Two driven wheels carry the front of a household robot on tile, wood and laminate. Each needs a tyre, so 120,000 a year. Datum: the wheel's middle plane.
- Hub: rim Ø26 mm, 9.4 mm wide, with a ridge round its middle, 0.5 mm high and 2 mm wide at its foot.
- Rolling diameter, fitted: 32 to 33 mm, which sets speed and ground clearance.
- Load 2.5 N per wheel; axle torque up to 0.064 N m for the pair.
- The wheels are often scrubbed round on the spot, when the robot turns away from a wall. The tyre must neither creep round nor walk off the rim.
- Friction of at least 0.4 on dusty smooth floors, without marking them.
- No glue.

Grip on smooth floors at such a light load calls for soft rubber: natural rubber of 55 Shore A, press moulded. Its filler is silica and its antioxidant a non-staining one, because the usual compound with carbon black can mark a floor where the wheels scrub round.

With no glue allowed, stretch has to hold it. The bore is 25.1 mm on a 26 mm rim, a stretch of 3.6 %. A groove inside fits the rim's ridge, so scrubbing can't push the tyre off. The groove is shallow enough for the ring to be stripped off the mould's core.

The outside is moulded at 32 mm and grows to about 32.7 mm when fitted, within the range. The tyre is 10 mm wide and covers the rim. Its outer edges are rounded at 2 mm, so that it slides round on the spot without digging in.

Twenty-four cross grooves, 1.3 mm wide and 0.7 mm deep, give dust somewhere to go and leave lands of about 2.9 mm.

The part in build123d (millimetres):

```python
"""Wheel tyre."""

from build123d import *

WHEEL_D = 32
WHEEL_W = 10
TREADS = 24
TYRE_T, TYRE_STRETCH, TYRE_BEAD = 3, 0.9, (0.5, 1)  # the bead that keeps a tyre on its rim: height and half width
SUB = Mode.SUBTRACT
d = WHEEL_D
width = WHEEL_W
treads = TREADS

inner = d / 2 - TYRE_T - TYRE_STRETCH / 2
with BuildPart() as ring:
    with BuildSketch(Plane.XZ) as section:
        with Locations(((inner + d / 2) / 2, 0)):
            Rectangle(d / 2 - inner, width)
        fillet(section.vertices().group_by(Axis.X)[-1], 2)
        Polygon((inner, -TYRE_BEAD[1]), (inner + TYRE_BEAD[0], 0), (inner, TYRE_BEAD[1]), align=None, mode=SUB)
    revolve()
    with PolarLocations(d / 2, treads, start_angle=180 / treads):
        Box(1.4, 1.3, width, mode=SUB)

result = ring.part
```
